- Passes a plunger's push out through the end cap of a brake magnet. Datum: the floor of the plunger's pocket, z outwards, at rest. It travels 3 mm outwards with the plunger.
- Plunger: 12 mm reamed bore below z = 0, free for 30 mm.
- Return spring round the rod: 17 mm inside, z = 0 to 21.
- Lined bush: 16 mm bore, z = 21.3 to 46.3. Lip seal for 16 mm, z = 48.5 to 52.5.
- Push disc: seats at z = 57.5. Socket 12 mm wide and 17 deep, with an M4 set screw 10 mm above the seat.
- Load: 2,100 N, inwards.
- It crosses the magnet's working gap and must not carry flux.
- Dust and oil mist outside. 6,000 a year.

The rod bridges the working gap, so it has to be non-magnetic. 303 stainless is that, turns well and does not rust under the seal. It is turned and then ground to 15.96 mm, 0.04 under the bush.

Both ends step down, so that shoulders carry the thrust. At the plunger the shoulder bears on 67 mm² outside the bore's chamfer: 2,100 / 67 = 31 MPa, which soft iron stands. The tenon is 12.04 mm for a press fit and 25 mm long, which holds the rod square.

At the outer end a tip of 11.96 x 15 mm enters the disc's socket and stops 2 mm short of its floor, so the disc seats on the shoulder. A neck 10 mm across and 5 wide takes the set screw, and any burr it raises stays below the fit.

Chamfers of 0.5 mm lead the rod into seal, plunger and disc.

The part in FreeCAD (millimetres):

```python
"""Push rod."""

import FreeCAD as App
import Part
from FreeCAD import Vector

EDGE = 0.5
PLUNGER_L = 57.5
THRUST_T = 3
POCKET_L = 18
ROD_D, ROD_PLAY, TENON_D, TENON_FIT = 16, 0.04, 12, 0.04
TENON_L = 25
TIP_L = 15
NECK_D = 10
NECK_W = 5
HUB_X = 103
GRUB_Z = 10
CAM_T = 6
PLUNGER_X = CAM_T / 2 + THRUST_T
ROD_X = PLUNGER_X + PLUNGER_L - POCKET_L
ROD_L = HUB_X - ROD_X

tenon_r = (TENON_D + TENON_FIT) / 2
rod_r = (ROD_D - ROD_PLAY) / 2
tip_r = (TENON_D - ROD_PLAY) / 2
tip_z = ROD_L + TIP_L
neck_r = NECK_D / 2
neck_z = ROD_L + GRUB_Z - NECK_W / 2

profile = [
    (0, -TENON_L),
    (tenon_r - EDGE, -TENON_L),
    (tenon_r, -TENON_L + EDGE),
    (tenon_r, 0),
    (rod_r, 0),
    (rod_r, ROD_L - EDGE),
    (rod_r - EDGE, ROD_L),
    (tip_r, ROD_L),
    (tip_r, neck_z),
    (neck_r, neck_z),
    (neck_r, neck_z + NECK_W),
    (tip_r, neck_z + NECK_W),
    (tip_r, tip_z - EDGE),
    (tip_r - EDGE, tip_z),
    (0, tip_z),
]
points = [Vector(r, 0, z) for r, z in profile]
face = Part.Face(Part.makePolygon(points + points[:1]))

result = face.revolve(Vector(0, 0, 0), Vector(0, 0, 1), 360)
Part.show(result)
```
